- Closes the drum at each end of a turret's tilt axis against water, and carries a decorative dome.
- Datum: the drum's outer face, outward positive.
- Drum: 208 mm outside, 188 mm bore, eight M4 threads on a 198 mm circle.
- Inside, a brake 94 mm across reaches +17. Around it a motor housing, 162 mm across, has screw heads up to -1.
- At the other drum a bracket reaches +17 within 50 mm of the axis. One design should suit both.
- Dome: inside radius 235 mm about a point at -204. Four M4 screws on a 172 mm circle, each midway between two of the drum's threads, seat at +5, and a 24 mm centring spigot ends at +23.
- It is removed for service after years outdoors, IP66.
- 80 a year, two per turret.

The space between the brake and the dome is thin and curved, so the cover follows both: deep in the middle, shallow at the edge. It is turned from 6061 bar and anodised.

Its floor lies at +19, which clears brake and bracket by 2 mm. Toward the edge the underside drops to +1, again 2 mm above the screw heads. The flange is 4 mm thick, and the floor 3.5 mm at its thinnest.

An 8 mm spigot enters the drum and carries an O-ring. Its wall is thick enough for the dome's four M4 threads, so these are blind and can't leak. A 24 mm recess in the middle centres the dome.

An O-ring that has sat for years holds hard. Four extra M4 threads in the flange take the cover's own screws, which then jack it off the drum.

The part in FreeCAD (millimetres):

```python
"""Tilt cover. z points outward from the centre of the dome's sphere; the drum's outer face, the brief's datum, lies at z = 204."""

import math
import FreeCAD as App
import Part
from FreeCAD import Vector

EDGE = 0.5  # lead-in on turned and bored edges
MILLED_PLAY = 0.075
GLAND_DEPTH = 1.6
GLAND_WIDTH = 2.8
DRUM_D = 208
DRUM_FACE = 204
DRUM_MOUTH = 188
TILT_BRAKE = (20, 94, 20, 82)
CUP_D = 162
COVER_SPIGOT, COVER_FLANGE, COVER_FACE, COVER_WALL, COVER_FLOOR, COVER_TOP = 8, 4, 209, 4, 223, 230
CAP_PILOT_D = 24
PITCH = {3: 0.5, 4: 0.7, 5: 0.8, 6: 1, 8: 1.25, 10: 1, 12: 1.75, 14: 1, 20: 1.5}
CLEARANCE = {3: 3.4, 4: 4.5, 5: 5.5, 6: 6.6, 8: 9}
DRILL_POINT = 140


def ring(count, d, z=0, start=0):
    """Places on a bolt circle."""
    angles = [math.radians(start + 360 * k / count) for k in range(count)]
    return [Vector(d / 2 * math.cos(a), d / 2 * math.sin(a), z) for a in angles]


def lifted(places, by):
    return [p + Vector(0, 0, by) for p in places]


def through(places, screw, thickness):
    """Clearance holes in a piece that lies on the tapped holes at places."""
    return lifted(places, thickness), CLEARANCE[screw], thickness, True


def drilled(d, depth):
    """Diameter and full-diameter depth of the drill that makes a tapped hole."""
    return round((d - PITCH[d]) * 10 + 0.01) / 10, depth + 2 * PITCH[d]


def make_holes(piece, *sets):
    """Cuts sets of holes (places, diameter, depth, through) in the piece."""
    for places, hole_d, hole_depth, is_through in sets:
        for place in places:
            hole = Part.makeCylinder(hole_d / 2, hole_depth, place - Vector(0, 0, hole_depth))
            if not is_through:
                d, depth = drilled(hole_d, hole_depth)
                point = d / 2 / math.tan(math.radians(DRILL_POINT / 2))
                drill = Part.makeCylinder(d / 2, depth, place - Vector(0, 0, depth))
                tip = Part.makeCone(0, d / 2, point, place - Vector(0, 0, depth + point))
                hole = hole.multiFuse([drill, tip])
            piece = piece.cut(hole)
    return piece


def section(*corners):
    """Half section of a round piece through corners (r, z) or (r, z, chamfer)."""
    places = [Vector(c[0], 0, c[1]) for c in corners]
    points = []
    for i, corner in enumerate(corners):
        here = places[i]
        if len(corner) == 3:
            for neighbour in (places[i - 1], places[(i + 1) % len(places)]):
                along = (neighbour - here).normalize()
                points.append(here + along * corner[2])
        else:
            points.append(here)
    return Part.Face(Part.makePolygon(points + [points[0]]))


def gland(bore, z):
    """Section of the O-ring groove in a pilot that enters that bore."""
    floor, low, high = bore / 2 - GLAND_DEPTH, z - GLAND_WIDTH / 2, z + GLAND_WIDTH / 2
    return section((floor, low), (bore / 2, low), (bore / 2, high), (floor, high))


def turned(half):
    return half.revolve(Vector(0, 0, 0), Vector(0, 0, 1), 360)


COVER_PITCH = 198
COVER_SPOTS = ring(8, COVER_PITCH, DRUM_FACE, 22.5)
COVER_GLAND = DRUM_FACE - 4.5
CAP_SPOTS = ring(4, 172, COVER_FACE)
COVER_JACKING_TAPS = (ring(4, COVER_PITCH, DRUM_FACE + COVER_FLANGE, 45), 4, COVER_FLANGE, True)  # its own screws, turned into these, lift it off its O-ring
TILT_COVER_HOLES = (through(COVER_SPOTS, 4, COVER_FLANGE), (CAP_SPOTS, 4, 8.2, False), COVER_JACKING_TAPS)
CAP_PILOT_X = COVER_TOP - 3


def tilt_cover_section():
    pilot, outer, inner, foot = DRUM_MOUTH / 2 - MILLED_PLAY, DRUM_D / 2, CUP_D / 2 + 1, DRUM_FACE - COVER_SPIGOT
    dish, flange, shoulder, knee = TILT_BRAKE[1] / 2 + 3, DRUM_FACE + COVER_FLANGE, inner - 10, COVER_FLOOR - 8
    return section(
        (0, COVER_FLOOR), (dish, COVER_FLOOR), (shoulder - 2, knee), (shoulder, COVER_FACE - COVER_WALL), (inner, COVER_FACE - COVER_WALL), (inner, foot, EDGE), (pilot, foot, 2 * EDGE),
        (pilot, DRUM_FACE), (outer, DRUM_FACE, EDGE), (outer, flange, EDGE), (pilot, flange), (pilot, COVER_FACE), (shoulder + COVER_WALL, COVER_FACE), (shoulder + 2, knee + 3),
        (dish + 1, COVER_FLOOR + COVER_WALL), (CAP_PILOT_D / 2 + 8, COVER_TOP), (CAP_PILOT_D / 2, COVER_TOP, EDGE), (CAP_PILOT_D / 2, CAP_PILOT_X - EDGE), (0, CAP_PILOT_X - EDGE))


cover = turned(tilt_cover_section())
cover = cover.cut(turned(gland(DRUM_MOUTH, COVER_GLAND)))
cover = make_holes(cover, *TILT_COVER_HOLES)

result = cover.removeSplitter()
Part.show(result)
```
